- Purpose: tells two safety switches that a hinged lid is shut. X-rays depend on it, so it must not bend, slip or wear.
- Datum: the hinge axis, with the lid shut; heights down from the axis, depths behind it.
- It sits on a flat of the hinge's shaft, 8 mm behind the axis, 19 mm long and 18 mm high. The shaft can take M3 threads there.
- Two switch plungers with 5 mm ball ends stand 39 mm below the axis, 6 mm either side of the flat's working middle. They should touch a face 11 mm behind the axis.
- Each pushes with 1 N and moves 2 mm. They must open within the lid's first few degrees.
- It swings 90° with the lid, through a slot 20 mm wide, and then lies in a pocket that ends 44 mm from the axis.
- Powder may fall on it. 300 a year.

The switches need a flat face at a fixed depth, so the simplest vane is a straight strip. Flat on the shaft is at 8 mm, the touching face at 11 mm: sheet of 3.04 mm fills the difference without a bend whose angle could vary. It is cut by laser from 304, which doesn't rust under the powder.

The strip is 18 mm wide, which covers both balls with 0.5 mm to spare outside them and leaves 1 mm each side in the slot. It reaches 42 mm below the axis, just past the balls and short of the pocket's end. At 39 mm, 3° of lid is 39 × sin 3° = 2.0 mm, the switches' whole movement.

Two newtons at 30 mm beyond the shaft's flat bend it by about 0.002 mm, so its stiffness doesn't shift the switching point. Two M3 screws, 9 mm apart, stop it from turning, and their countersunk heads lie flush with the face.

CAD program (FreeCAD, mm):

```python
"""Lid vane, drawn with the lid shut. The origin lies on the hinge axis, 66 to the right of the flat's middle; x runs right along the axis, y to the back and z up.
While the lid is open it lies in its pocket; as the lid shuts it swings down through the slot, and presses both switches in the last 3 degrees."""

import FreeCAD as App
import Part
from FreeCAD import Vector

BACK = Vector(0, 1, 0)
CLEAR = {2.5: 2.9, 3: 3.4, 4: 4.5, 5: 5.5, 6: 6.6, 8: 9}  # ISO 273 clearance holes

HEAVY = 3.04
VANE_FLAT = 8
VANE_X = -66
VANE_HALF = 9
VANE_LENGTH = 42
VANE_SCREWS = [Vector(VANE_X + dx, VANE_FLAT + HEAVY, 0) for dx in (-4.5, 4.5)]


def drill(shape, spots, way, d, depth, mouth=0):
    """Holes into the face that looks along way; mouth is the diameter of a 90 degree lead-in or countersink."""
    for p in spots:
        shape = shape.cut(Part.makeCylinder(d / 2, depth, p - way * depth, way))
        if mouth:
            sink = (mouth - d) / 2
            shape = shape.cut(Part.makeCone(d / 2, mouth / 2, sink, p - way * sink, way))
    return shape


def countersunk(shape, spots, way, thread, depth):
    return drill(shape, spots, way, CLEAR[thread], depth, round(2.24 * thread + 0.1, 1))  # ISO 10642


vane = Part.makeBox(2 * VANE_HALF, HEAVY, VANE_LENGTH + 5, Vector(VANE_X - VANE_HALF, VANE_FLAT, -VANE_LENGTH))
corners = [e for e in vane.Edges if abs(e.Length - HEAVY) < 1e-6]
vane = vane.makeFillet(2, corners)
vane = countersunk(vane, VANE_SCREWS, BACK, 3, HEAVY)

result = vane
Part.show(result)
```
